An encoder at the back of a servo motor needs a cover that keeps out coolant splash, carries the feedback connector and comes off for repairs. From the seat rearward, the encoder is 56 mm across and ends at 29.5 mm, its plugs end at 38.5, and a 4 mm lead coils round them out to 39 mm radius; the seat has a 95 mm register, a 1.5 mm O-ring, four M4 threads on a 106 mm circle from 10 degrees and a 3 mm dowel standing 2.5 proud at 250. The M23 connector needs a 20 mm hole and four M3 threads on a 32 mm circle, reaches 6 mm inward and must seat within 60 mm of the ring; screwdrivers for the mounting screws pass outside 58 mm radius. Make 5,000 a year.

A thin closed cup with screw bosses is a natural die casting, in A380, turned only on its seat and its connector pad.

The cup is 97 mm across at the root and 94 at the end, so it draws from the die. At the root it passes 1 mm inside the 7 mm screw heads. The wall is 2.7 to 3 mm and leaves room round the coiled lead. Eight shallow flutes run down the outside, and the wall swells inward behind them. It still thins to 2 mm along each flute's outer edge, where the swell runs out; that is enough for a die casting of this size.

The flange is 4.5 mm thick and 114 mm across, inside the drivers' path. A 94.92 mm nose, 3 long, centres the cover.

The connector seats at 53.5 mm on a pad raised 1 mm, so only the pad needs facing. Bosses inside give its M3 screws 6.5 mm of thread in blind holes, and the O-ring sits in a step round the 20 mm hole.

CAD program (FreeCAD, mm):

```python
"""Encoder cover."""

import FreeCAD as App
import Part
from FreeCAD import Vector
from math import cos, radians, sin, tan

STOCK = 0.5  # on cast faces that are machined
BREAK = 0.3
LEAD_IN = 0.5
SLIP = 0.08  # off a spigot's diameter, H7/e8
PITCH = {3: 0.5, 4: 0.7, 5: 0.8, 6: 1.0}
CLEARANCE = {3: 3.4, 4: 4.5, 5: 5.5}
GROOVE_WIDTH = 2.1
GROOVE_DEPTH = 1.15
FRAME = 115
RECESS = 86
DOWEL = 3
DOWEL_PROUD = 2.5
RING_D = 114
COVER_FLANGE, COVER_LENGTH, COVER_PAD = 4.5, 53.5, 1
CUP_ROOT, CUP_END, CUP_WALL = 97, 94, 2.7
CUP_FLUTES, CUP_FLUTE_RADIUS, CUP_FLUTE_DEPTH = (28, 38), 5, 1.7
COVER_CIRCLE, COVER_ANGLE = 106, 10
COVER_REGISTER, COVER_SPIGOT = 95, 3
COVER_DOWEL_ANGLE = 250
FEEDBACK_HOLE = 20
FEEDBACK_CIRCLE = 32
FEEDBACK_BOSS = 11

ORIGIN, X_AXIS, Z_AXIS = Vector(0, 0, 0), Vector(1, 0, 0), Vector(0, 0, 1)


def polar(radius, angle):
    return Vector(radius * cos(radians(angle)), radius * sin(radians(angle)), 0)


def circle_of(diameter, count, first):
    return [polar(diameter / 2, first + k * 360 / count) for k in range(count)]


COVER_SCREWS = circle_of(COVER_CIRCLE, 4, COVER_ANGLE)
COVER_DOWEL_SPOT = polar(COVER_CIRCLE / 2, COVER_DOWEL_ANGLE)
FEEDBACK_SCREWS = circle_of(FEEDBACK_CIRCLE, 4, 45)


def lean(depth, angle):
    return depth * tan(radians(angle))


def outline(points):
    """A closed outline on the XZ plane; a third number rounds that corner."""
    corners = [Vector(p[0], 0, p[1]) for p in points]
    stops = []
    for i, (x, z, *radius) in enumerate(points):
        corner = corners[i]
        if not radius:
            stops.append((corner,))
            continue
        r = radius[0]
        before = (corners[i - 1] - corner).normalize()
        after = (corners[(i + 1) % len(corners)] - corner).normalize()
        half = before.getAngle(after) / 2
        middle = (before + after).normalize() * (r / sin(half) - r)
        reach = r / tan(half)
        stops.append((corner + before * reach, corner + middle, corner + after * reach))
    edges = []
    for i, stop in enumerate(stops):
        edges.append(Part.LineSegment(stops[i - 1][-1], stop[0]).toShape())
        if len(stop) == 3:
            edges.append(Part.Arc(*stop).toShape())
    return Part.Face(Part.Wire(edges))


def turned(points):
    """A solid of revolution about z, from (radius, z) corners."""
    return outline(points).revolve(ORIGIN, Z_AXIS, 360)


def cone(d0, z0, d1, z1):
    return Part.makeCone(d0 / 2, d1 / 2, z1 - z0, Vector(0, 0, z0))


def drilled(d, depth):
    """A blind hole, sunk toward -z, that ends in the drill's point."""
    return turned([(0, 1), (d / 2, 1), (d / 2, -depth), (0, -depth - d / 2 / tan(radians(70)))])


def tapped(d, thread, depth):
    """A blind tapped hole, sunk toward -z."""
    core = (d - PITCH[d]) / 2
    return turned([(0, 1), (d / 2, 1), (d / 2, -thread), (core, -thread), (core, -depth), (0, -depth - core / tan(radians(70)))])


def register_profile(d):
    """A spigot's seat with its O-ring groove: (radius, depth below the face)."""
    return [(d / 2 + GROOVE_WIDTH, 0), (d / 2 + GROOVE_WIDTH, GROOVE_DEPTH), (d / 2 + BREAK, GROOVE_DEPTH), (d / 2, GROOVE_DEPTH + BREAK)]


DOWEL_SLIP, DOWEL_SLIP_DEPTH = DOWEL + 0.2, DOWEL_PROUD + 0.5


def leaning_rod(angle, radius, z0, r0, z1, r1):
    """A round rod that follows the taper of a cup: its centre is r0 from the axis at z0, and r1 at z1."""
    circles = [Part.Wire(Part.makeCircle(radius, Vector(r, 0, z))) for r, z in ((r0, z0), (r1, z1))]
    return Part.makeLoft(circles, True).rotated(ORIGIN, Z_AXIS, angle)


def cover_room():
    """The inside of the cup, with bosses for the receptacle's screws."""
    end, nose = COVER_LENGTH - COVER_PAD, -COVER_SPIGOT - STOCK
    mouth, tip, roof = CUP_ROOT / 2 - CUP_WALL - 0.1, CUP_END / 2 - CUP_WALL, end - CUP_WALL
    swell = sum(CUP_FLUTES) / 2
    room = turned([(0, nose), (mouth, nose), (tip, roof, 1.5), (0, roof)])
    room = room.rotated(ORIGIN, Z_AXIS, swell)  # the seam goes where a swell removes it
    for k in range(4):  # the wall swells behind the flutes
        room = room.cut(leaning_rod(swell + 90 * k, 16, nose - 1, mouth + 13.9, end, tip + 13.8))
    for spot in FEEDBACK_SCREWS:
        room = room.cut(cone(7, COVER_LENGTH - FEEDBACK_BOSS, 8, end).translated(spot))
    return room


def cover_casting():
    end, nose, pad = COVER_LENGTH - COVER_PAD, -COVER_SPIGOT - STOCK, COVER_LENGTH + STOCK
    root, tip, spigot, roof = CUP_ROOT / 2, CUP_END / 2, COVER_REGISTER / 2 + STOCK, end - CUP_WALL
    flute, angles = CUP_FLUTE_RADIUS - CUP_FLUTE_DEPTH, [a + 90 * k for a in CUP_FLUTES for k in range(4)]
    casting = turned([
        (0, nose), (spigot, nose), (spigot + 0.3, -STOCK), (RING_D / 2, -STOCK), (RING_D / 2 - lean(COVER_FLANGE + STOCK, 2.5), COVER_FLANGE, 0.8),
        (root, COVER_FLANGE, 0.8), (tip, end, 1.5), (FEEDBACK_CIRCLE / 2 + 5.3, end), (FEEDBACK_CIRCLE / 2 + 5, pad), (0, pad)])
    casting = casting.rotated(ORIGIN, Z_AXIS, CUP_FLUTES[0])  # the seam goes where a flute removes it
    for angle in angles:
        casting = casting.cut(leaning_rod(angle, CUP_FLUTE_RADIUS, COVER_FLANGE, root + flute, pad, tip + flute))
    casting = casting.removeSplitter()
    casting = casting.cut(cover_room())
    return casting.cut(cone(FEEDBACK_HOLE - 1.6, roof - 1, FEEDBACK_HOLE - 0.8, pad))


COVER_NOSE = [(RECESS / 2 - 1, -COVER_SPIGOT), ((COVER_REGISTER - SLIP) / 2 - LEAD_IN, -COVER_SPIGOT), ((COVER_REGISTER - SLIP) / 2, LEAD_IN - COVER_SPIGOT), ((COVER_REGISTER - SLIP) / 2, 0)]
FEEDBACK_SEAT = [*[(r, COVER_LENGTH - z) for r, z in register_profile(FEEDBACK_HOLE)], (FEEDBACK_HOLE / 2, COVER_LENGTH - 5)]
FEEDBACK_THREAD, FEEDBACK_DRILL = 6.5, 8.5

cover = cover_casting()
cover = cover.cut(turned([*COVER_NOSE, (FRAME, 0), (FRAME, -10), (COVER_NOSE[0][0], -10)]))
cover = cover.cut(turned([(0, 60), (FRAME, 60), (FRAME, COVER_LENGTH), *FEEDBACK_SEAT, (0, FEEDBACK_SEAT[-1][1])]))
for spot in COVER_SCREWS:
    cover = cover.cut(Part.makeCylinder(CLEARANCE[4] / 2, COVER_FLANGE + 1, spot))
cover = cover.cut(drilled(DOWEL_SLIP, DOWEL_SLIP_DEPTH).rotated(ORIGIN, X_AXIS, 180).translated(COVER_DOWEL_SPOT))
for spot in FEEDBACK_SCREWS:
    cover = cover.cut(tapped(3, FEEDBACK_THREAD, FEEDBACK_DRILL).translated(spot + Vector(0, 0, COVER_LENGTH)))

result = cover
Part.show(result)
```
